Two of these, one on each side, let the spring drum of an arm's balancer swing between two cast horns, so 2,000 are needed a year. Taking a horn's outer face as datum, the horn has a Ø50 mm bore and is 72 mm thick, and the drum's sealed roller bearing, 40 × 80 × 28 mm, lies 77 to 105 mm in; a screwed plate covers the outer face once the part is in place. Each one carries 17 kN across its axis at the middle of the bearing, while the drum swings slowly to and fro, and it must go in and come out from the outer side, where nothing can reach its inner end.

The load overhangs the horn only a little, so a short stepped pin is enough. At the step the lever is 14 mm: 17 kN × 14 mm = 238 N m, which bends the Ø40 section with 38 MPa. 42CrMo4 carries that easily.

The thick end is Ø49.95 × 77 mm and fills the horn's bore. The Ø40 × 28 mm end fits the bearing, and the shoulder between them stops against its inner ring. Both seats are turned in one chucking, so they run true to each other.

An M16 thread, 24 mm deep in the outer end, takes a puller, because the pin can't be driven out from inside. Chamfers of 1 mm lead it into bore and bearing.

CAD program (FreeCAD, mm):

```python
"""Rear shaft."""

import math
import FreeCAD as App
import Part
from FreeCAD import Vector

PITCH = {3: 0.5, 4: 0.7, 5: 0.8, 6: 1, 8: 1.25, 10: 1.5, 12: 1.75, 16: 2, 20: 2.5, 24: 3}
DRILL_POINT = 140
PLAY = 0.05


FRAME_LEFT = -70
CRADLE_X = 188
CRADLE_HALF = CRADLE_X - FRAME_LEFT
DRUM_BOSS = 181
ROLLER_BEARING = (40, 80, 28)  # BS2-2208-2RS: a sealed 22208, with a grease groove in its outer ring


def spun(points):
    """The polygon (r, z) revolved about z."""
    corners = [Vector(r, 0, z) for r, z in points]
    profile = Part.Face(Part.makePolygon(corners + corners[:1]))
    return profile.revolve(Vector(0, 0, 0), Vector(0, 0, 1), 360)


# A stepped round piece along z. Its edges are chamfered.
start = DRUM_BOSS - ROLLER_BEARING[2] - CRADLE_HALF
shoulder = DRUM_BOSS - CRADLE_HALF
r1, r2 = ROLLER_BEARING[0] / 2, (50 - PLAY) / 2
edge = 1
shaft = spun([
    (0, start),
    (r1 - edge, start),
    (r1, start + edge),
    (r1, shoulder),
    (r2 - edge, shoulder),
    (r2, shoulder + edge),
    (r2, -edge),
    (r2 - edge, 0),
    (0, 0),
])

# The tapped hole goes down from the end at z = 0
d, depth = 16, 24
pilot = d - PITCH[d]
pilot_depth = depth + 2 * PITCH[d]
core = pilot / 2
hole = spun([
    (0, -pilot_depth - core / math.tan(math.radians(DRILL_POINT / 2))),
    (core, -pilot_depth),
    (core, -depth),
    (d / 2, -depth),
    (d / 2, 0.2),
    (0, 0.2),
])

result = shaft.cut(hole)
Part.show(result)
```
